A laser scanner and its electronics housing hang under a drone on four rubber dampers. This part joins the payload to the dampers.

Datum: the middle between the dampers; x across, y to the rear, in mm.

- Dampers, 15 mm across, M4 threads: (±48, ±71), above the part.
- Housing, M4 threads: (±11, 19) and (±11, 37), below.
- Scanner saddle, M4 threads: (±33, -57.5), below.
- Two U-shaped 3 mm rods come up with threaded ends at (±53.15, -57.5) and (±63.35, 45.25).
- A 1.2 mm safety wire loops down from above at x = -52 and must pass round part of this piece. Its two runs are 12 mm apart, at y = ±6.
- Above, M4 screws at (±22, -72) and (±30, 85), with heads 7.6 mm across, hold the mount to the aircraft. A hex key must reach them from below.
- Load: 2 kg at 11 g on landing, 220 N down.
- Rain, -40 to +45 °C.
- 50 a year.

All the neighbours meet this part on two parallel faces, so a flat plate is enough. I cut it by laser from 2 mm 5052-H32, which stands up well to rain.

The plate is 162 mm wide at the rear, to reach round the rear rods, and 115 mm in front. It ends at y = 80, which leaves the rear mounting screws free. For the front ones there are 9 mm holes, through which the key passes. The M4 holes are 4.5 mm and those for the rods 3.6 mm. Two 3 mm holes leave a web between them that the safety wire hugs. Two windows, 56 mm wide, save weight where nothing is fastened.

The worst bending runs across the plate, between the dampers and the housing's screws. Each side takes 110 N at 37 mm, so 4,070 N mm. If the strip between the two windows took it all, 44 mm less two screw holes leaves 35 mm, with a modulus of 23 mm³: 174 MPa. That is under the typical yield of 193 MPa, but 9% over the 160 MPa or so that is guaranteed, so at worst the strip's faces would just begin to yield. To bend it right through takes a plastic modulus of 35 mm³ times 160 MPa, or 5,600 N mm, well above the 4,070. The rods, which pass under the payload, carry part of the load, so the real stress is lower.

The model, in FreeCAD:

```python
"""Payload plate."""

import math
import FreeCAD as App
import Part
from FreeCAD import Vector

M4_CLEAR = 4.3
MOUNT_XS = (22, 30)
MOUNT_YS = (-72, 85)
BELLY_PLATE_W = 115
DAMPERS = [(sx * 48, sy * 71) for sx in (-1, 1) for sy in (-1, 1)]
PLATE_T, PLATE_W, PLATE_YS, PLATE_STEP_Y = 2, 162, (-80, 80), -30
PLATE_WINDOW_W = 56
LANYARD_D, LANYARD_X, LANYARD_W = 1.2, -52, 12  # a wire loop that keeps the payload if the dampers tear
LANYARD_HOLE = 3
HOUSING_R = 63
HOUSING_CORNER = 4
HOUSING_Y = 9
HOUSING_FLAT = HOUSING_R * math.cos(math.radians(20))
HOUSING_L = 35.6
JOINT_GAP = 1.3
HOUSING_SCREW_ZS = (10, 28)
HOUSING_SCREW_X = 11
SCANNER_D = 103.3
SADDLE_Y = -57.5
SADDLE_SCREW_X = 33
ROD_D = 3
FRONT_STIRRUP_X = (SCANNER_D + ROD_D) / 2
REAR_STIRRUP_Y, REAR_STIRRUP_R = HOUSING_Y + HOUSING_L + JOINT_GAP / 2, HOUSING_CORNER + ROD_D / 2
CORNER_CENTRE = (HOUSING_FLAT - HOUSING_CORNER) / math.cos(math.radians(20))
REAR_STIRRUP_X = CORNER_CENTRE * math.cos(math.radians(10)) + REAR_STIRRUP_R
STIRRUP_LEGS = [(s * x, y) for x, y in ((FRONT_STIRRUP_X, SADDLE_Y), (REAR_STIRRUP_X, REAR_STIRRUP_Y)) for s in (-1, 1)]
HOUSING_SCREWS = [(s * HOUSING_SCREW_X, HOUSING_Y + z) for s in (-1, 1) for z in HOUSING_SCREW_ZS]


def round_corners(shape, radius):
    """Fillet the upright edges."""
    return shape.makeFillet(radius, [e for e in shape.Edges if e.BoundBox.ZLength > PLATE_T / 2])


def holes(points, radius):
    """Cutters through the plate."""
    return [Part.makeCylinder(radius, PLATE_T + 2, Vector(x, y, -1)) for x, y in points]


front, rear = PLATE_YS
half = [(BELLY_PLATE_W / 2, front), (BELLY_PLATE_W / 2, PLATE_STEP_Y - 12), (PLATE_W / 2, PLATE_STEP_Y), (PLATE_W / 2, rear)]
outline = [Vector(x, y, 0) for x, y in half + [(-x, y) for x, y in half[::-1]]]
plate = Part.Face(Part.makePolygon(outline + outline[:1])).extrude(Vector(0, 0, PLATE_T))
plate = round_corners(plate, 3)

cuts = holes(DAMPERS + HOUSING_SCREWS + [(s * SADDLE_SCREW_X, SADDLE_Y) for s in (-1, 1)], M4_CLEAR / 2 + 0.1)
cuts += holes(STIRRUP_LEGS, ROD_D / 2 + 0.3)
cuts += holes([(s * MOUNT_XS[0], MOUNT_YS[0]) for s in (-1, 1)], 4.5)  # the key passes here to the mounting screws
cuts += holes([(LANYARD_X, s * (LANYARD_W + LANYARD_HOLE - LANYARD_D) / 2) for s in (-1, 1)], LANYARD_HOLE / 2)  # the loop hugs the web between them
for y, length in ((-20, 46), (59, 24)):  # windows over scanner and housing
    window = Part.makeBox(PLATE_WINDOW_W, length, PLATE_T + 2, Vector(-PLATE_WINDOW_W / 2, y - length / 2, -1))
    cuts.append(round_corners(window, 10))

result = plate.cut(cuts)
Part.show(result)
```
